Hold the roll motor of a small camera gimbal and join it to the link above. Use the motor's flange face as z = 0, with z toward the nose, and its shaft as the centre.

The motor's round nose, 15.96 across, stands 8.5 forward of the flange. The flange is 33 across and has M2 threads at x = ±4, 11 above the shaft; the screws are 8 long, with heads 3.8 across and 2 high. The arm that the shaft turns starts at z = 10 and needs free air.

The link is 9 mm wide, and its back face lies at z = 6.5. It reaches down to 16.5 above the shaft, and has M3 threads 20 and 27 above it. The M3 button heads are 5.7 across and 1.65 high, and the motor's lead passes over them. Some 220 g hangs on the motor, or 16 N in a hard landing, and torque reaches 0.05 N m. Quantity: 2,000 a year.

Two things must line up: the motor's nose and the link. I mill both seats into one 8 mm plate of 6061-T6, from the same side in one setting, so roll stays true to the hanger.

A 16 mm bore takes the nose with 0.04 mm of play, inside an eye 20 mm across. The two M2 screws go in from the front, with their heads sunk 2.5 mm, which leaves 5.5 mm of plate under them. At 8 mm thick, the plate stays 2 mm clear of the turning arm.

Above the eye, the upright is 15 mm wide and narrows to 12. The link lies in a channel 9.1 wide and 1.5 deep, whose flanks keep any twist off the M3 screws. Their heads are sunk 1.8 mm into the back face, and the motor's lead can run over them without chafing.

CAD program (OpenSCAD, mm):

```openscad
// Roll bracket. z runs from the roll motor's flange toward the nose.

$fn = 96;
eps = 0.01;

LEAD_IN = 0.3;  // the chamfer at the mouth of a close bore
M2_CLEAR = 2.2;
M3_CLEAR = 3.4;
M2_HEAD_ROOM = 4.2;
NOSE_D = 16;
FLANGE_SCREWS = [[11, 4], [11, -4]];
EYE_D = 20;
LINK_W = 9;
LINK_FOOT = [33, 16.5];
BRACKET_T = 8;
BRACKET_W = 15;
BRACKET_TOP = 31.5;
BRACKET_NECK = [12, 14, 19];  // it narrows to 12 between two heights
BRACKET_R = 3;
BRACKET_SEAT = 1.5;  // the link's foot lies in a seat of the bracket, and the screws' heads are sunk
BRACKET_SINK = [6, 1.8];
HANGER_BACK_SCREWS = [20, 27];
ROLL_ARM_T = 5.5;

// Round bosses or holes from z0 to z1.
module rod(d, z0, z1, at = [[0, 0]]) {
    for (p = at)
        translate([p[0], p[1], z0])
            cylinder(d = d, h = z1 - z0);
}

// A pad or pocket, with its upright corners rounded to r.
module block(x0, x1, y0, y1, z0, z1, r) {
    translate([x0 + r, y0 + r, z0])
        linear_extrude(z1 - z0)
            offset(r = r)
                square([x1 - x0 - 2 * r, y1 - y0 - 2 * r]);
}

// The chamfer at the mouth of a bore that runs up from z = 0.
module lead_in(d, size = LEAD_IN) {
    translate([0, 0, -eps])
        cylinder(r1 = d / 2 + size + eps, r2 = d / 2 - eps, h = size + 2 * eps);
}

screws = [for (p = FLANGE_SCREWS) [p[1], p[0]]];
seat = LINK_W / 2 + 0.05;
neck = BRACKET_NECK[0];
low = BRACKET_NECK[1];
high = BRACKET_NECK[2];
link_screws = [for (y = HANGER_BACK_SCREWS) [0, y]];

// The eye and its arm; the arm runs on past BRACKET_TOP, to be cut off square.
module outline() {
    over = BRACKET_TOP + 2 * BRACKET_R;
    circle(d = EYE_D);
    polygon([
        [BRACKET_W / 2, 0], [BRACKET_W / 2, low], [neck / 2, high], [neck / 2, over],
        [-neck / 2, over], [-neck / 2, high], [-BRACKET_W / 2, low], [-BRACKET_W / 2, 0]
    ]);
}

module plan() {
    difference() {
        // outer corners rounded last, inner corners first
        offset(r = BRACKET_R) offset(delta = -BRACKET_R)
            offset(r = -BRACKET_R) offset(delta = BRACKET_R)
                outline();
        translate([-BRACKET_W, BRACKET_TOP])
            square([2 * BRACKET_W, 3 * BRACKET_R]);
        circle(d = NOSE_D);
    }
}

difference() {
    linear_extrude(BRACKET_T) plan();
    lead_in(NOSE_D);
    block(-seat, seat, LINK_FOOT[1] - 2, BRACKET_TOP + 5, BRACKET_T - BRACKET_SEAT, BRACKET_T + eps, r = 1.7);
    rod(M2_CLEAR, -eps, BRACKET_T + eps, screws);
    rod(M2_HEAD_ROOM, ROLL_ARM_T, BRACKET_T + eps, screws);
    rod(M3_CLEAR, -eps, BRACKET_T + eps, link_screws);
    rod(BRACKET_SINK[0], -eps, BRACKET_SINK[1], link_screws);
}
```
